- Fixed spindle for one 200 mm wheel of an equipment cart.
- Datum: the inner face of the wheel's inner bearing; distances run outward.
- The wheel turns on two 6001 bearings (12 mm bore, 8 mm wide), which take up 0 to 37 mm.
- A 9 mm DIN 6799 clip, 1.1 mm thick, keeps the wheel on, with 0.5 mm of end play.
- Inboard, the spindle is welded to a steel tube of 16 mm outside and 12 mm bore, whose end lies at -10 mm.
- The wheel pushes up with 650 N at 24 mm.
- The bearings must slide on by hand after painting.
- Two per cart, so 20,000 a year.

Three diameters do the work. An 11.8 mm tenon, 30 mm long, centres the spindle in the tube. A 16 mm collar, 10 mm long, matches the tube's outside and gives the inner bearing its shoulder. The journal is 11.98 mm, so a 12 mm bearing slides on.

At the tenon's root the wheel load has a 34 mm lever: 22 N·m, or 137 MPa if the weld is ignored. At the shoulder it is 92 MPa.

The clip groove starts at 37.5 mm, which gives the 0.5 mm of play. It lies outside both bearings, where the wheel load causes no bending. The journal runs on to 42 mm, to leave metal behind the groove, and has a 0.5 mm chamfer for the bearings.

At 20,000 a year the blank is cold headed from low-carbon C10C, which also welds well. Only journal, shoulder and groove are turned, in one chucking, so they stay true to each other. The journal is masked for painting.

The part in CadQuery (millimetres):

```python
"""Stub axle, along z from the middle of the cart; the inner bearing's inner face, the brief's datum, lies at z = 176."""

import cadquery as cq

CLIP_GROOVE, CLIP_T = 9, 1.1
CLIP_PLAY = 0.05
WHEEL_Y = 200
REAR_RIM_HALF = 24
HUB_FACE = 13
BEARING_BORE = 12
AXLE_D, AXLE_END, AXLE_EDGE = 16, 218, 0.5
AXLE_L = 332
JOURNAL_D, TENON_D, TENON_L, END_PLAY = BEARING_BORE - 0.02, 11.8, 30, 0.5
SHOULDER_Y, CLIP_Y = WHEEL_Y - REAR_RIM_HALF, WHEEL_Y + HUB_FACE + END_PLAY

root = AXLE_L / 2

# From the middle of the cart outward: tenon, collar and journal.
stub = (
    cq.Workplane("XY", origin=(0, 0, root - TENON_L))
    .circle(TENON_D / 2)
    .extrude(TENON_L)
    .faces(">Z")
    .workplane()
    .circle(AXLE_D / 2)
    .extrude(SHOULDER_Y - root)
    .faces(">Z")
    .workplane()
    .circle(JOURNAL_D / 2)
    .extrude(AXLE_END - SHOULDER_Y)
)
stub = stub.faces("<Z").edges().fillet(1)
stub = stub.faces(">Z").edges().chamfer(AXLE_EDGE)

clip_groove = (
    cq.Workplane("XY", origin=(0, 0, CLIP_Y))
    .circle(AXLE_D / 2)
    .circle(CLIP_GROOVE / 2)
    .extrude(CLIP_T + CLIP_PLAY)
)

result = stub.cut(clip_groove)
```
